Gas at 0.25 MPa, oxygen in one case and drive gas in the others, has to be shared among three small solenoid valves from one supply. Each valve is 22 mm across and screws in by a hollow M5 stud, its inlet, while its outlet opens in the seat 7 mm from the stud's axis; each outlet then needs an M5 tube fitting of its own. The part is screwed flat to a steel wall tapped M4, with the valves pointing away from it, and at both ends of the supply it takes an M5 fitting or a pressure sensor 16 mm across. An instrument holds three, which makes 450 a year.

Straight drillings in a bar do the whole job. I use 6061 flat bar, 31.75 x 25.4 mm, cut to 80 mm, and every hole is square to a face.

Valves 25 mm apart leave 3 mm between their bodies. A 4.2 mm gallery runs the full length, 9 mm above the wall, so a 16 mm sensor on its end clears the wall by 1 mm. From each valve thread a 3 mm hole drops to the gallery. Beside it a 2 mm hole takes the outlet down to a side port at height 17. That port's drilling stops about 2.5 mm short of the inlet, which keeps the two apart.

Two M4 screws pass through between the valves, set 10.5 mm off the centre line. There a 7 mm screw head clears the valve bodies by 1.8 mm.

A block fresh from drilling and tapping isn't safe for oxygen: oil or chips left in its passages can catch fire. All three blocks are alike and any of them may get the oxygen, so I have each one deburred, degreased and cleaned for oxygen once its holes are done. Every passage is open at both ends, so the wash can flush it through. The block then stays bagged until it is screwed to the wall, and its valves and fittings follow at once. An oily fitting would soil it again, so I ask the designer who picks the valves, fittings and pressure sensor of the oxygen block to buy them cleaned for oxygen too.

The part in CadQuery (millimetres):

```python
"""Manifold."""

import math
import cadquery as cq

PITCH = {5: 0.8}
TAP_DRILL = {5: 4.2}
CLEAR = {4: 4.5}
PORT, PORT_DEEP = 5, 6  # gas ports M5
MANIFOLD_L, MANIFOLD_W, MANIFOLD_H, STATIONS, GALLERY_Z, OUTLET_Z = 80, 31.75, 25.4, (-25, 0, 25), 9, 17
MANIFOLD_SCREWS = [(-12.5, 10.5), (12.5, 10.5)]


def drilled(face, d, points, depth):
    """Blind holes that end in the point of a 140 degree drill."""
    tip = d / 2 * math.tan(math.radians(20))
    drill = (
        cq.Workplane("XZ")
        .polyline([(0, 0), (d / 2, 0), (d / 2, -depth), (0, -depth - tip)])
        .close()
        .revolve(360, (0, 0), (0, 1))
        .val()
    )
    return face.pushPoints(points).eachpoint(lambda place: drill.moved(place), True)


x, y = MANIFOLD_L / 2, MANIFOLD_W / 2
top = cq.Workplane("XY", origin=(0, 0, MANIFOLD_H))
front = cq.Workplane("XZ", origin=(0, -y, OUTLET_Z))
stations = [(k, 0) for k in STATIONS]

# once drilled and tapped, it is deburred, degreased and cleaned for oxygen
block = cq.Workplane("XY").box(MANIFOLD_L, MANIFOLD_W, MANIFOLD_H, centered=(True, True, False))

# the supply gallery
block = (
    block.cut(cq.Workplane("YZ", origin=(-x, 0, GALLERY_Z)).circle(TAP_DRILL[PORT] / 2).extrude(MANIFOLD_L))
    .cut(cq.Workplane("YZ", origin=(-x, 0, GALLERY_Z)).circle(PORT / 2).extrude(PORT_DEEP))
    .cut(cq.Workplane("YZ", origin=(x, 0, GALLERY_Z)).circle(PORT / 2).extrude(-PORT_DEEP))
)

# blind threads; the tap drill goes three pitches further
block = (
    block.cut(top.pushPoints(stations).circle(PORT / 2).extrude(-PORT_DEEP))
    .cut(drilled(top, TAP_DRILL[PORT], stations, PORT_DEEP + 3 * PITCH[PORT]))
    .cut(drilled(top, 3, stations, MANIFOLD_H - GALLERY_Z))  # each valve's stud is its inlet
    .cut(drilled(top, 2, [(k, -7) for k in STATIONS], MANIFOLD_H - OUTLET_Z))  # and this its outlet
    .cut(front.pushPoints(stations).circle(PORT / 2).extrude(-PORT_DEEP))
    .cut(drilled(front, TAP_DRILL[PORT], stations, 10.5))
    .cut(top.pushPoints(MANIFOLD_SCREWS).circle(CLEAR[4] / 2).extrude(-MANIFOLD_H))
)

result = block
```
